An electronics box on a field robot is a U-shaped shell of 1.9 mm aluminium, and this part closes its front end. Inside, the shell measures 132.2 mm between its sides and 110.1 mm from its back to its open face, with 2 mm radii in the two back corners. Two M16 × 1.5 cable glands screw in from outside. Measured from the inside of the back and of the lower side, they sit at 38.1 and 98.1 mm, both 22.1 mm up. The closed box must meet IP65, and the cables may be tugged with 50 N. 120 a year.

The glands decide the thickness. In the shell's 1.9 mm sheet, a 1.5 mm pitch would get little more than one turn; 4.76 mm gives three, enough to tighten a gland on its seal and resist a 50 N tug without a nut inside.

The wall is 5052, which welds well to an aluminium shell. A continuous weld also seals the joint, so no gasket is needed. The plate is cut to the shell's inside, 110.1 × 132.2 mm, with 2 mm radii at the back corners so that no gap is left to fill.

The laser cuts the outline and the gland holes, but the threads are tapped after welding, since heat would distort them. The outer gland's thread keeps 4 mm of metal to the open edge.

The part in CadQuery (millimetres):

```python
"""Nose wall. x runs toward the open face and y up, from an origin 68.1 mm from the inside of the shell's back and 66.1 mm above the inside of its lower side.
BOX_Z (the box's mid-height) and GLAND_ZS are heights above the ground."""

import cadquery as cq

SHEET = 1.9
THICK = 4.76
SHEET_BEND = 2
BOX_Z = 405
BOX_H = 136
BOX_BACK = -70
BOX_FRONT = 42
GLAND_THREAD, GLAND_XS, GLAND_ZS = 16, (-30, 0, 30), (361, 391, 421, 451)
NOSE_PORTS = {"lamp": (0, 0), "inlet": (2, 0)}


def port_spots(ports):
    return [(GLAND_XS[column], GLAND_ZS[row]) for column, row in ports.values()]


glands = port_spots(NOSE_PORTS)

back, h = BOX_BACK + SHEET, BOX_H / 2 - SHEET
wall = (
    cq.Workplane("XY")
    .box(BOX_FRONT - back, 2 * h, THICK, centered=(False, True, True))
    .translate((back, 0, 0))
    .edges("|Z and <X")
    .fillet(SHEET_BEND)
    .faces(">Z")
    .workplane(origin=(0, 0, 0))
    .pushPoints([(x, z - BOX_Z) for x, z in glands])
    .hole(GLAND_THREAD)  # M16 x 1.5, EN 60423
)

result = wall
```
